This part carries a motor housing on a 27 mm wide rail and lets it shift sideways. Datum: the housing's axis, midway between its left and right inserts; x across, y forward.

- Housing underside: M3 inserts at x ±17, y −8 and 14.
- Two end plates stand on the part, 4 mm thick, centred at x −52 and 59, from y −9 to 17.5. Each has M2 threads at y −6 and 15.5. Drive arms hang outside x −54 and 61, but a 9.5 mm boss on the right one reaches in to x 58.9, centred at y 23.3 and 1 mm below the part's underside.
- A slide key, 12 mm in x by 8 mm in y with 1.2 mm corners, stands at (0, −32.5). The part shifts ±7 mm over it without visible skew.
- A 32 mm knob clamps it there from above.
- A 7 mm long post, centred at (0, 27.3), carries a 12 mm washer 3.3 mm above the rail, to hold the front edge down.
- Underside flush, to slide on the rail.
- Load: 42 N upward at y 118, through both plates.
- Indoors; 1,000 a year.

A flat plate does all of this. At 3 mm it passes under the washer with 0.3 mm of play, and its front edge at y 23.5 clears the post by 0.3 mm.

Wings reach out under both end plates, so their load goes straight into metal. They stop 0.2 mm short of the arms, and their front edge at y 18.3 clears the right arm's boss by about 0.4 mm. The lift acts about 114 mm ahead of the plates' middle: 42 x 0.114 = 4.8 N m, half to each wing. A wing 27.3 x 3 mm then twists at about 2,400 / (0.31 x 27.3 x 9) = 31 MPa, low for 6061-T6.

The slot is 26 mm long, the 12 mm key plus 7 mm each way, and 8.06 mm wide. That 0.06 mm keeps the housing square, so the slot is cut undersize by laser and milled to size. The rest of the outline needs only the laser.

The M3 holes are countersunk from below, to keep the sliding face flush. A 20 x 27 mm window saves about 4 g. The plate is powder-coated before the slot is milled: at 0.06 to 0.1 mm a face, a coat in the slot would close the 0.06 mm and keep the key out. It also narrows the four 2.2 mm holes for the end plates' M2 screws to 2.0 to 2.08 mm, so these are drilled out to 2.2 mm again when the slot is milled. On the two flat faces the coat leaves 0.1 to 0.18 mm of the play under the washer.

The part in build123d (millimetres):

```python
"""Foot. X and y are the brief's; z runs up from the underside, 20 mm below the housing's axis."""

import math
from build123d import *

LEFT, RIGHT = -1, 1
ARM_IN = 61
DRUM_IN = 54
M2_PASS_D = 2.2
M3_PASS_D = 3.4
M3_SUNK_D = 6.7
HOUSING = (-55.5, 101)
FOOT_SCREWS = [(x, y) for x in (-17, 17) for y in (-8, 14)]
PLATE_T = 4
PLATE_X = {LEFT: -DRUM_IN, RIGHT: ARM_IN - PLATE_T}
SOLE = (-9, 17.5)
SOLE_SCREW_Y = (-6, 15.5)
RAIL_SLOT = 12.2
KNOB_Y = -88
NUT_KEY = 8
NUT_PLAY = 0.2
KEY_PLAY, KEY_CORNER = 0.06, 1.2  # the nut's key in the foot's milled slot keeps the drive square to the rail
SIDEWAYS = 7
FOOT_T, FOOT_FRONT, FOOT_REAR, FOOT_FRONT_W, FOOT_REAR_W, FOOT_CORNER = 3, 23.5, -41, 48, 36, 4
FOOT_WINDOW, FOOT_WAIST = (-10, 10, -11, 16), -22
WING_ROOT, WING_FRONT, WING_GAP, WING_CORNER = 29, 18.3, 0.2, 1.5  # the foot's wings reach under both end plates, and stop short of the arms


def rise(sketch, start, end, draft=0, mode=Mode.ADD):
    """Extrudes a sketch from one height to another; with draft it narrows on the way."""
    extrude(Plane.XY.offset(start) * sketch, amount=abs(end - start), dir=(0, 0, end - start), taper=draft, mode=mode)


def rounds(points, d, start, end, draft=0, mode=Mode.ADD):
    """Round bosses, or with Mode.SUBTRACT holes, from one height to another."""
    for x, y in points:
        with Locations(Plane((x, y, start), z_dir=(0, 0, end - start))):
            h, base = abs(end - start), (Align.CENTER, Align.CENTER, Align.MIN)
            if draft:
                Cone(d / 2, d / 2 - h * math.tan(math.radians(draft)), h, align=base, mode=mode)
            else:
                Cylinder(d / 2, h, align=base, mode=mode)


def holes(points, d, start, end, draft=0):
    rounds(points, d, start, end, draft, Mode.SUBTRACT)


def sunk_holes(points, d, head, face, end):
    """Holes that are countersunk 90 degrees at one face."""
    holes(points, d, face, end)
    holes(points, head, face, face + math.copysign((head - d) / 2, end - face), 45)


def span(x0, x1, y0, y1, radius=0):
    with BuildSketch() as outline, Locations(((x0 + x1) / 2, (y0 + y1) / 2)):
        RectangleRounded(x1 - x0, y1 - y0, radius) if radius else Rectangle(x1 - x0, y1 - y0)
    return outline.sketch


NUT_KEY_W = RAIL_SLOT - NUT_PLAY


def foot_slot(stock=0):
    w, length, knob = SIDEWAYS + NUT_KEY_W / 2 - stock, (NUT_KEY + KEY_PLAY) / 2 - stock, KNOB_Y - HOUSING[0]
    return span(-w, w, knob - length, knob + length, KEY_CORNER)


def foot_outline(stock=0):
    left, right = ([(FOOT_REAR_W / 2, FOOT_REAR), (FOOT_REAR_W / 2, FOOT_WAIST), (WING_ROOT, SOLE[0]), (tip, SOLE[0]), (tip, WING_FRONT), (WING_ROOT, WING_FRONT), (FOOT_FRONT_W / 2, FOOT_FRONT)]
                   for tip in (DRUM_IN - WING_GAP, ARM_IN - WING_GAP))
    with BuildSketch() as outline:
        Polygon(*right, *[(-x, y) for x, y in left[::-1]], align=None)
        fillet(outline.vertices().filter_by(lambda v: abs(v.X) <= WING_ROOT), FOOT_CORNER)
        fillet(outline.vertices().filter_by(lambda v: abs(v.X) > DRUM_IN - 1), WING_CORNER)
        add(foot_slot(stock), mode=Mode.SUBTRACT)
        add(span(*FOOT_WINDOW, FOOT_CORNER), mode=Mode.SUBTRACT)
    return outline.sketch


SOLE_SCREWS = [(x + PLATE_T / 2, y) for x in PLATE_X.values() for y in SOLE_SCREW_Y]

with BuildPart() as foot:
    rise(foot_outline(), 0, FOOT_T)
    sunk_holes(FOOT_SCREWS, M3_PASS_D, M3_SUNK_D, 0, FOOT_T)
    holes(SOLE_SCREWS, M2_PASS_D, 0, FOOT_T)

result = foot.part
```
